- Seals the sliding piston of an air-displacement pipette against its cylinder. Any leak makes the tip drip.
- Piston: 9.25 mm across, smooth, sliding up to 17.5 mm. A spring of only 4.9 N lifts it, so drag must stay well below that.
- Recess, the datum being its floor: 15.6 mm across, open at the top. The floor has a 10 mm hole for the piston.
- A guide bush comes down from above. Its ring-shaped nose, 11.6 to 13.3 mm across at its end, 11.4 to 13.4 mm at its root and 3.5 mm long, presses the seal down with 9.3 N; above the nose the bush fills the recess, and guides the piston with 0.15 mm of play on the diameter.
- Below the seal is the air over the liquid, up to 0.05 bar under the room's pressure while drawing, and up to 0.05 bar over it while dispensing. Above it is room air.
- Vapour of water, ethanol and samples; 5 to 40 °C. Taken out, washed and greased by the user.
- 100,000 a year.

The piston's spring has just 4.9 N, so the seal must touch lightly. An O-ring squeezed in the same recess would drag more and change more with wear. This is a U-ring with two thin lips, about 0.85 mm thick at the root.

Drawn free, each lip stands 0.2 mm into its neighbour: 8.85 mm across on the piston's side and 16 mm on the recess's. That bend makes the contact. The hollow side faces up, so while liquid is drawn or held, the room's pressure pushes the lips outward as well. While liquid is pushed out, the air below works against them: on the 2.5 mm of free lip round the piston, 0.005 N/mm² x π x 9.25 x 2.5 = 0.4 N at most, less than the 0.9 N or so with which the bent lip presses.

The heel is 1.2 mm thick and stays 0.2 mm clear of piston and recess, so only the lips rub. The bush's nose reaches between the lips and holds the heel on the floor. At 4.2 mm high, the seal ends 1.2 + 3.5 - 4.2 = 0.5 mm under the bush's body, which therefore doesn't press on the lips.

Beside the nose, the lips need room, so they thin toward the top: the hollow opens there to 10.55 and 14.3 mm across. At its sealing edge the inner lip is 0.92 mm thick, and the gap between piston and nose is (11.47 - 9.25) / 2 = 1.11 mm. The 0.19 mm left is more than the piston's play of 0.075 mm a side. With a hollow of 10.95 and 13.9 mm at the top, the lip would be 1.08 mm thick there and have only 0.03 mm left, so the nose could pinch it and add drag.

FKM bears the vapour of water and ethanol. The ring is compression moulded, and the mould parts at the top of the lips, so flash stays off both sealing edges. Drag, greased and dry, is to be tested.

CAD program (FreeCAD, mm):

```python
"""Lip seal."""

import FreeCAD as App
import Part
from FreeCAD import Vector

PISTON_D = 9.25
CONE_BORE = 15.6
SEAL_HEIGHT = 4.2
HEEL = 1.2
SEAL_LIP = 0.85
LIP_PRESS = 0.2


def turned(*outline):
    """Revolves an outline about the axis; a corner is (diameter, z)."""
    points = [Vector(d / 2, 0, z) for d, z in outline]
    face = Part.Face(Part.makePolygon(points + points[:1]))
    return face.revolve(Vector(0, 0, 0), Vector(0, 0, 1), 360)


def lip(face, away):  # thins toward the top, clear of the bush's nose
    corners = [(0.2, 0), (0.2, HEEL), (0.08, SEAL_HEIGHT - 1), (-LIP_PRESS, SEAL_HEIGHT - 0.5), (0.2, SEAL_HEIGHT), (SEAL_LIP - 0.2, SEAL_HEIGHT), (SEAL_LIP + 0.2, HEEL)]
    return [(face + 2 * away * off, z) for off, z in corners]


seal = turned(*lip(CONE_BORE, -1), *lip(PISTON_D, 1)[::-1])

result = seal
Part.show(result)
```
